A vacuum machine's cabinet holds its switchgear on one upright carrier that stands on the floor tray. Thirty are needed a year. Datum: middle of the mounting face's lower edge; x along, y up, mm.

- DIN rail: M4 at (-193, 125) and (53, 125).
- Wiring ducts, 25 wide: M4 at x -131 and -1, at y 25 (duct 60 deep) and y 225; an upright one at (77, 82.5) and (77, 167.5).
- Relay board: M3 at x 102 and 192, y 90 and 160.
- Earth leads: M4 at (-192, 50) and (193, 195), with bare-metal contact.
- A hood on the back: M4 at (80, 238) and (168, 238).
- Tray: M4 threads at x -185, 0 and 185, 20 behind the mounting face.
- Gear weighs about 1.5 kg; a fitter may push the top edge with 50 N.
- Room: 450 long, 300 high. Dry indoor air.

The carrier needs a flat face with many threads and a foot, so one sheet with one fold does it: 2 mm galvanised steel, cut by laser, folded and tapped. It is 410 long and 246 high, just enough to hold the outermost fixings.

The foot is 30 deep and turns backward to the tray's threads. In front, the lower duct would cover two of its screws.

A push of 50 N at the top bends the sheet at the fold with 50 x 246 = 12.3 N m. Over 410 x 2 this is 45 MPa, which mild sheet bears without a rib.

M4 threads get nearly three turns in 2 mm, enough for light gear, and save loose nuts behind the plate. The zinc protects the faces and conducts, so the earth terminals need no masking as they would on paint. The fold has an inside radius of 2, equal to the sheet.

CAD program (CadQuery, mm):

```python
"""Gear plate. The gear stands on the face z = 0; the foot lies on the tray at y = 0, behind the plate, where no duct hides its screws."""

import cadquery as cq

CLEAR = {3: 3.4, 4: 4.5, 5: 5.5, 6: 6.6, 8: 9, 10: 11}
PANEL_T = 2
GEAR_L = 410
GEAR_H = 246
GEAR_FOOT = 30
GEAR_FOOT_SCREWS, GEAR_FOOT_HOLE = (-185, 0, 185), -20
HOOD_SCREWS = ((80, 238), (168, 238))
DIN_AT = (-70, 125)
DIN_SCREWS = 246
WIREWAY_L, WIREWAY_X, WIREWAY_YS, RISER_L, RISER_X = 260, -66, (25, 225), 170, 77  # two level ducts, and an upright one
BOARD_AT = (147, 125)
BOARD_HOLES = (90, 70)
GEAR_EARTH_AT = (-192, 50)
GEAR_BOND_AT = (193, 195)


def pair_of(pitch, center, upright=False):
    x, y = center
    half = pitch / 2
    return [(x, y - half), (x, y + half)] if upright else [(x - half, y), (x + half, y)]


# A sheet bent square at a radius of its thickness
plate = (
    cq.Workplane("YZ")
    .moveTo(GEAR_H, 0)
    .lineTo(2 * PANEL_T, 0)
    .threePointArc(
        (2 * PANEL_T * (1 - 0.5**0.5), -2 * PANEL_T * (1 - 0.5**0.5)),
        (0, -2 * PANEL_T),
    )
    .lineTo(0, -GEAR_FOOT)
    .lineTo(PANEL_T, -GEAR_FOOT)
    .lineTo(PANEL_T, -2 * PANEL_T)
    .threePointArc(
        (PANEL_T * (2 - 0.5**0.5), -PANEL_T * (2 - 0.5**0.5)),
        (2 * PANEL_T, -PANEL_T),
    )
    .lineTo(GEAR_H, -PANEL_T)
    .close()
    .extrude(GEAR_L / 2, both=True)
)

plate = (
    plate.copyWorkplane(cq.Workplane("XZ"))
    .pushPoints([(x, GEAR_FOOT_HOLE) for x in GEAR_FOOT_SCREWS])
    .hole(CLEAR[4], PANEL_T)
)

wireway_screws = [
    *pair_of(WIREWAY_L / 2, (WIREWAY_X, WIREWAY_YS[0])),
    *pair_of(WIREWAY_L / 2, (WIREWAY_X, WIREWAY_YS[1])),
    *pair_of(RISER_L / 2, (RISER_X, DIN_AT[1]), upright=True),
]

plate = (
    plate.copyWorkplane(cq.Workplane("XY"))
    .pushPoints(pair_of(DIN_SCREWS, DIN_AT))
    .hole(4, PANEL_T)
    .pushPoints(wireway_screws)
    .hole(4, PANEL_T)
    .pushPoints([p for x, y in pair_of(BOARD_HOLES[0], BOARD_AT) for p in pair_of(BOARD_HOLES[1], (x, y), upright=True)])
    .hole(3, PANEL_T)
    .pushPoints([GEAR_EARTH_AT, GEAR_BOND_AT, *HOOD_SCREWS])
    .hole(4, PANEL_T)
)

result = plate
```
